Eight of these blades, set in a rubber body that springs them open, form the collet that centres and retains tap shanks of 4.5 to 6.5 mm in a tapping head; the tap's square takes the torque, so the collet resists only about 100 N of axial pull. Each blade stands on the flat front face of a jaw and is pushed inward by up to 1 mm by a nut's cone at 16 degrees to the axis, which in the open position runs from 12.7 mm across, 1.5 mm in front of that face, to 7.2 mm across, 11.1 mm in front. The collet enters the nut from behind through its M15 x 1 thread, works in cutting oil and fine chips, and takes 12,000 blades a year.

At 12,000 a year a flat blade can be stamped from strip, which is far cheaper than slitting a solid collet. Spring steel, hardened after stamping, resists wear on the two working edges, and these are then ground.

The inner edge is parallel to the axis and lies at 3.25 mm radius when open. The outer edge slopes at 16 degrees to match the cone, so both bear along their length while the blade moves in. At 8.5 mm long the collet is 13.5 mm across at the back and still passes the nut's thread, whose core is 13.9 mm.

Holding 100 N with a friction of 0.1 takes 100 / (8 × 0.1) = 125 N on each blade. Over 7.9 mm of edge 0.6 mm thick that is 26 MPa, so thin strip is enough, and it leaves room for rubber between the blades.

A 1 mm hole lets the rubber run through and tie the blade in. It is wider than the strip is thick, so it can be punched. Corners are rounded to 0.3 mm.

The model, in CadQuery:

```python
"""Collet blade, in its open position.

x is the distance from the tap's axis; y runs back from the small front end to the jaw's face, at COLLET_L.
CONE_FROM and COLLET_AT are measured back from the nut's front face.
"""

import math
import cadquery as cq

NUT_MOUTH = 7.2
CONE_FROM = 0.7
CONE_ANGLE = 16
CONE = math.tan(math.radians(CONE_ANGLE))
SHANK = 6.5
BLADE_T = 0.6
COLLET_L = 8.5
COLLET_AT = 3.3
BLADE_R = NUT_MOUTH / 2 + CONE * (COLLET_AT - CONE_FROM) - 0.02
BLADE_CORNER = 0.3
TIE_D = 1
TIE_AT = (4.7, 6.3)


def blade_corners(shank):
    return [(shank / 2, 0), (BLADE_R, 0), (BLADE_R + CONE * COLLET_L, COLLET_L), (shank / 2, COLLET_L)]


shank = SHANK

blade = (
    cq.Workplane("XY")
    .polyline(blade_corners(shank))
    .close()
    .extrude(BLADE_T)
    .edges("|Z")
    .fillet(BLADE_CORNER)
    .faces(">Z")
    .workplane(origin=(0, 0, 0))
    .pushPoints([TIE_AT])
    .hole(TIE_D)  # the rubber runs through
)

result = blade
```
